This cap closes the left end of an air drive's cylinder and holds the screw that stops the pistons. Distances are from the joint face.

- Cylinder: 70 mm bore, end face 85 x 102 mm without its air rail, four M6 threads on 56 x 88 mm. An O-ring of 2 mm cord lies round the bore, in a recess 75.2 mm wide and 1.5 mm deep.
- Air arrives through a 4 mm hole, 33 mm to the right of the centre, seen from outside, and 26 mm below it, sealed by a 4 x 1.5 mm O-ring. It must reach the bore.
- Stop screw, central: M6, with a 10 mm plain inner end. Its O-ring sits from 1.5 mm inside to 0.6 mm outside the joint face. Outside come a washer and nut, 6.8 mm high.
- The piston stays at least 6 mm inside the joint face.
- Load: 7.6 kN outward on the screw at 10 bar.
- At most 39 mm long outside, screw included. Keep it light.
- Outdoors, up to 60 °C.
- 5,000 a year. The same rough part must serve the right end, with an M8 stop.

The stop's 7.6 kN arrives at the centre and leaves through four screws near the corners. Six ribs, 3.5 mm thick at their free edges, carry it from a central boss to the rim under a 4 mm crown. I estimate 150 MPa in their fillets, of 160 yield, so this needs testing.

Ribs and hollows suit die casting in A380, which also keeps the cap light. With both ends the die makes 10,000 a year. The casting has 1.5° draft and 0.3 mm of stock on the joint face. It is symmetrical, so the air duct can be drilled on either side.

The M6 thread is 10.5 mm long: 7,600 / (0.875 x π x 6 x 10.5) = 44 MPa in shear, as the thread fills seven eighths of the cylinder round it. Inside it a 10 mm bore takes the screw's seal over its whole travel. The nut sits in a cup 7.5 mm deep and doesn't stick out.

A 69.8 mm spigot, 3 mm long, forms the inner wall of the large O-ring's recess. The air's O-ring has a seat 1.2 mm deep, and a 3 mm duct slants from there at 45° into the hollow.

CAD program (CadQuery, mm):

```python
"""Left end cap. side: 1 for the right cap, -1 for the left; they differ in the stop's thread and the place of the air duct."""

import cadquery as cq
from math import acos, atan2, cos, degrees, hypot, radians, sin, tan

DIE_STOCK = 0.3
DRAFT = 1.5
M6 = (6, 1, 5, 15, 17)
M8 = (8, 1.25, 6.8, 13, 16.5)
MOUTH, LEAD = 0.3, 0.5  # widening of the air duct's cored pockets at the mouth, and chamfer where the stop's seal enters
CLEAR_M6 = 6.5
PLAY = 0.1
HEIGHT = 102
WIDTH = 85
TOP_W = 67
EDGE_R = 1
BORE = 70
CAP_SEAL_D = 75.2
GALLERY_Y = -33
GALLERY_Z = -26
CAP_SCREWS = (56, 88)
FLANGE_T, SCREW_SEAT, SEAT_REACH = 8.5, 7.5, 7.5
CORING_DEPTH = 5  # pockets in the joint face: radius, width, middle angle, half sweep
CORINGS = [(41, 5, 90, 53), (41, 5, 270, 40), *[(39.8, 2.5, angle, 6) for angle in (22, 158, 202, 338)]]
DOME_D, DOME_TOP_D, DOME_H, CAP_WALL = 82.5, 67, 23.5, 4
CUP_D, CUP_DEPTH, STOP_BOSS_D, STOP_BOSS_Z = 19.5, 7.5, 16, -3
CAP_RIBS, CAP_RIB_T, CAP_RIB_Z = 6, 3.5, -1  # carry the thrust of both pistons from one stop to the flange
SPIGOT_L, SPIGOT_BORE = 3, 67
GALLERY_SEAL_D, SEAL_DEPTH, DUCT_D, DUCT_L, DUCT_ANGLE = 7, 1.2, 3, 18, 45
PLUNGER_D = 10
PLUNGER_FLOOR = 5.5
ROD_THREAD = M8
SPIGOT_D = BORE - 2 * PLAY
TOP = HEIGHT / 2
CORNER = hypot(TOP_W / 2, TOP)
LEAN = degrees(acos(TOP_W / 2 / CORNER) - acos(WIDTH / 2 / CORNER))  # of the body's flanks


def turned(*corners):
    """A solid of revolution about Z through (diameter, z) or (diameter, z, fillet radius)."""
    points = [(d / 2, z) for d, z, *_ in corners]
    section = cq.Sketch().polygon(points + points[:1])
    for d, z, r in (c for c in corners if len(c) == 3):
        section = section.vertices(cq.selectors.NearestToPointSelector((d / 2, z, 0))).fillet(r).reset()
    return cq.Workplane("XZ").placeSketch(section).revolve(360, (0, 0, 0), (0, 1, 0))


def ring(bore, outside, height, z=0):
    return turned((bore, z), (outside, z), (outside, z + height), (bore, z + height))


def outline():
    """The barrel-sided section that cylinder and caps share."""
    x, y = WIDTH / 2 * cos(radians(LEAN)), WIDTH / 2 * sin(radians(LEAN))
    return (
        cq.Sketch()
        .arc((x, -y), (WIDTH / 2, 0.0), (x, y))
        .segment((TOP_W / 2, TOP))
        .segment((-TOP_W / 2, TOP))
        .segment((-x, y))
        .arc((-WIDTH / 2, 0.0), (-x, -y))
        .segment((-TOP_W / 2, -TOP))
        .segment((TOP_W / 2, -TOP))
        .close()
        .assemble()
        .vertices(">Y or <Y")
        .fillet(EDGE_R)
        .reset()
    )


def cap_rib():
    foot = CAP_RIB_T / 2
    head = foot + (DOME_H - CAP_RIB_Z) * tan(radians(DRAFT))
    section = (
        cq.Sketch()
        .polygon([(-foot, CAP_RIB_Z), (foot, CAP_RIB_Z), (head, DOME_H), (-head, DOME_H), (-foot, CAP_RIB_Z)])
        .vertices("<Y")
        .fillet(1)
        .reset()
    )
    return cq.Workplane("YZ", origin=(PLUNGER_D / 2 + 1, 0, 0)).placeSketch(section).extrude(BORE / 2)


def at_rib_root(edge):
    """Whether an edge runs where a rib meets the turned walls; the ribs' own long edges do not."""
    c = edge.Center()
    r = hypot(c.x, c.y)
    off_axis = radians(degrees(atan2(c.y, c.x)) % (360 / CAP_RIBS) - 30)
    beside_rib = r > PLUNGER_D / 2 + 1 and r * abs(sin(off_axis)) < CAP_RIB_T / 2 + 1
    return beside_rib and (edge.geomType() != "LINE" or c.z > CAP_RIB_Z + 2)


def arc_pocket(r, width, middle, half):
    """A round-ended slot along an arc about Z, its walls drafted."""
    foot = width / 2
    head = foot - (CORING_DEPTH + DIE_STOCK) * tan(radians(3 * DRAFT))
    channel = (
        cq.Workplane("XZ")
        .polyline([(r - foot, -DIE_STOCK), (r + foot, -DIE_STOCK), (r + head, CORING_DEPTH), (r - head, CORING_DEPTH)])
        .close()
        .revolve(2 * half, (0, 0, 0), (0, 1, 0))
    )
    end_section = [(r, -DIE_STOCK), (r + foot, -DIE_STOCK), (r + head, CORING_DEPTH), (r, CORING_DEPTH)]
    first_end = cq.Workplane("XZ").polyline(end_section).close().revolve(180, (r, 0, 0), (r, -1, 0))
    last_end = (
        cq.Workplane("XZ")
        .polyline(end_section)
        .close()
        .revolve(180, (r, 0, 0), (r, 1, 0))
        .rotate((0, 0, 0), (0, 0, 1), 2 * half)
    )
    return channel.union(first_end).union(last_end).rotate((0, 0, 0), (0, 0, 1), middle - half)


def cap_corings():
    mouth_d = DUCT_D + 2 * MOUTH
    end_d = mouth_d - 2 * (CORING_DEPTH + DIE_STOCK) * tan(radians(3 * DRAFT))
    gallery = turned((0, -DIE_STOCK), (mouth_d, -DIE_STOCK), (end_d, CORING_DEPTH), (0, CORING_DEPTH))
    pockets = gallery.translate((GALLERY_Y, GALLERY_Z, 0)).union(gallery.translate((-GALLERY_Y, GALLERY_Z, 0)))
    for r, width, middle, half in CORINGS:
        pockets = pockets.union(arc_pocket(r, width, middle, half))
    return pockets.faces(">Z").edges().fillet(0.6)


def cap_hollow():
    """The room between the ribs under the dome, and the pockets in the joint face."""
    ceiling, floor = DOME_H - CAP_WALL, DOME_H - CUP_DEPTH
    room = turned((0, STOP_BOSS_Z - 1), (SPIGOT_BORE, STOP_BOSS_Z - 1), (SPIGOT_BORE - 1.5, ceiling - 4, 4), (DOME_TOP_D - 2 * CAP_WALL, ceiling, 2),
                  (CUP_D + 2 * CAP_WALL, ceiling, 3), (CUP_D + 2 * CAP_WALL - 1, floor - CAP_WALL, 3), (STOP_BOSS_D + 1.5, floor - CAP_WALL, 1.5),
                  (STOP_BOSS_D, STOP_BOSS_Z), (PLUNGER_D - 0.6, STOP_BOSS_Z), (PLUNGER_D - 1.6, PLUNGER_FLOOR - 1.5, 0.8), (M6[2] - 0.6, PLUNGER_FLOOR - DIE_STOCK),
                  (M6[2] - 1.4, floor - CAP_WALL, 1), (0, floor - CAP_WALL))
    ribs = cq.Workplane("XY").polarArray(0, 30, 360, CAP_RIBS).eachpoint(cap_rib().val())
    room = room.cut(ribs).edges().filter(at_rib_root).fillet(1.2)
    return room.union(cap_corings())


def cap_casting():
    lean, floor = tan(radians(2 * DRAFT)), DOME_H - CUP_DEPTH
    flange = (
        cq.Workplane("XY", origin=(0, 0, -DIE_STOCK))
        .placeSketch(outline())
        .extrude(FLANGE_T + DIE_STOCK, taper=DRAFT)
        .faces(">Z")
        .edges()
        .fillet(0.6)
    )
    seats = (  # sunk corners under the screw heads
        cq.Workplane("XY", origin=(0, 0, FLANGE_T + 1))
        .rarray(CAP_SCREWS[0] + 2 * SEAT_REACH, CAP_SCREWS[1] + 2 * SEAT_REACH, 2, 2)
        .placeSketch(cq.Sketch().rect(4 * SEAT_REACH, 4 * SEAT_REACH).vertices().fillet(SEAT_REACH).reset())
        .extrude(SCREW_SEAT - FLANGE_T - 1, taper=15)
    )
    dome = turned((0, FLANGE_T), (DOME_D, FLANGE_T), (DOME_TOP_D, DOME_H, 2), (CUP_D, DOME_H, 1.5), (CUP_D - 1, floor, 1), (0, floor))
    spigot = turned((0, 0), (CAP_SEAL_D, 0), (CAP_SEAL_D, -DIE_STOCK), (SPIGOT_D + 2 * (DIE_STOCK + lean * SPIGOT_L), -DIE_STOCK, 0.8),
                    (SPIGOT_D + 2 * DIE_STOCK, -SPIGOT_L), (0, -SPIGOT_L))
    return (
        flange.cut(seats)
        .union(dome)
        .edges(cq.selectors.NearestToPointSelector((0, 0, FLANGE_T)))  # the foot of the dome
        .fillet(0.6)
        .union(spigot)
        .cut(cap_hollow())
    )


side = -1

cap = (
    cap_casting()
    .cut(ring(SPIGOT_D, 2 * HEIGHT, -2 * SPIGOT_L))
    .faces("<Z")
    .workplane(origin=(0, 0, 0))
    .rarray(*CAP_SCREWS, 2, 2)
    .hole(CLEAR_M6)
    .moveTo(0, 0)
    .hole((ROD_THREAD if side > 0 else M6)[0])
    .moveTo(0, 0)
    .cskHole(PLUNGER_D, PLUNGER_D + 2 * LEAD, 90, PLUNGER_FLOOR - STOP_BOSS_Z)
)

x, y = side * GALLERY_Y, GALLERY_Z
seal = cq.Workplane("XY", origin=(x, y, 0)).circle(GALLERY_SEAL_D / 2).extrude(SEAL_DEPTH)
duct = (
    cq.Workplane(cq.Plane(origin=(x, y, SEAL_DEPTH), xDir=(-y, x, 0), normal=(-x, -y, hypot(x, y) / tan(radians(DUCT_ANGLE)))))
    .workplane(offset=-DUCT_D / 2)
    .circle(DUCT_D / 2)
    .extrude(DUCT_L)
)

result = cap.cut(seal).cut(duct)
```
